A pair of arms joins the pivot tube, blade holder and counterweight of a wiper that cleans conveyor scrapers. With the pivot axis as datum, and distances given along and square to the conveyor's incline, the arm fits a 26.9 mm tube at (0, 0), a 60 mm round weight at (-50, 23), and the face of a 30 mm wide holder centred at (90, 80) and tilted 45 degrees down. A fixed 16 mm rod, 55 mm from the pivot at 50 degrees, must stop the swing at both ends of 32 degrees, which the holder makes downward from the place given, with up to 480 N on one arm; the arms work among wet chips, and we use 120 a year.

Three parts have to be held in fixed places about one axis, so the arm is a flat plate with a round lobe at each, joined by tangents. The lobe behind the weight is 8 mm larger all round, which leaves a ledge for its weld. A straight cut at 45 degrees seats the holder.

The stop needs no extra part. A curved slot on a 55 mm radius, 17 mm wide, runs over the fixed 16 mm rod, and its two ends limit the swing to 32 degrees.

I choose 5 mm S235. With 480 N on one slot end, the bearing pressure is 480 / (16 x 5) = 6 MPa. The 27.3 mm hole slips over the tube for welding. Outline, slot and hole are all cut by laser in one pass, and the finished wiper is painted.

CAD program (CadQuery, mm):

```python
"""Wiper arm."""

from math import acos, atan2, cos, degrees, dist, radians, sin
import cadquery as cq

WALL_T = 5
WIPER_EDGE = (40, 150)
WIPER_RAKE = -45
WIPER_SWING = 32
WIPER_FREE = 70
WIPER_T = 8
WIPER_ROD_D = 16
HOLDER_W = 30
HOLDER_T = 6
WEIGHT_D = 60
WEIGHT_AT = (-50, 23)
WIPER_STOP_R = 55
WIPER_STOP_ANGLE = 50
WIPER_TUBE = 26.9


def polar(r, angle, at=(0, 0)):
    return at[0] + r * cos(radians(angle)), at[1] + r * sin(radians(angle))


def bearing_of(a, b):
    return degrees(atan2(b[1] - a[1], b[0] - a[0]))


def lobes(*circles):
    """The outline drawn anticlockwise round circles (x, y, r); a negative radius is a hollow."""
    ahead = circles[1:] + circles[:1]
    normals = [bearing_of(a, b) - degrees(acos((a[2] - b[2]) / dist(a[:2], b[:2]))) for a, b in zip(circles, ahead)]
    outline = cq.Workplane("YZ").moveTo(*polar(circles[0][2], normals[-1], circles[0]))
    for a, b, start, end in zip(circles, ahead, normals[-1:] + normals, normals):
        sweep_angle = (end - start) % 360 - 360 * (a[2] < 0)
        outline = outline.threePointArc(
            polar(a[2], start + sweep_angle / 2, a), polar(a[2], start + sweep_angle, a)
        ).lineTo(*polar(b[2], end, b))
    return outline.close()


seat = polar(WIPER_FREE + HOLDER_W / 2, WIPER_RAKE, polar(-WIPER_T - HOLDER_T, WIPER_RAKE + 90, WIPER_EDGE))

track_start = WIPER_STOP_ANGLE + 0.5
track_end = track_start + WIPER_SWING - 1
track_middle = (track_start + track_end) / 2
slot_r = (WIPER_ROD_D + 1) / 2
inner_r = WIPER_STOP_R - slot_r
outer_r = WIPER_STOP_R + slot_r

arm = (
    lobes((0, 0, 22), (*seat, HOLDER_W / 2 - 2), (*WEIGHT_AT, WEIGHT_D / 2 + 8))
    .moveTo(0, 0)
    .circle((WIPER_TUBE + 0.4) / 2)
    .moveTo(*polar(inner_r, track_start))
    .threePointArc(polar(inner_r, track_middle), polar(inner_r, track_end))
    .threePointArc(polar(slot_r, track_end + 90, polar(WIPER_STOP_R, track_end)), polar(outer_r, track_end))
    .threePointArc(polar(outer_r, track_middle), polar(outer_r, track_start))
    .threePointArc(polar(slot_r, track_start - 90, polar(WIPER_STOP_R, track_start)), polar(inner_r, track_start))
    .close()
    .extrude(WALL_T / 2, both=True)
)

holder = (
    cq.Workplane("YZ")
    .transformed(rotate=(0, 0, WIPER_RAKE), offset=(*seat, 0))
    .rect(2 * HOLDER_W, HOLDER_W, centered=(True, False))
    .extrude(WALL_T, both=True)
)

result = arm.cut(holder)
```
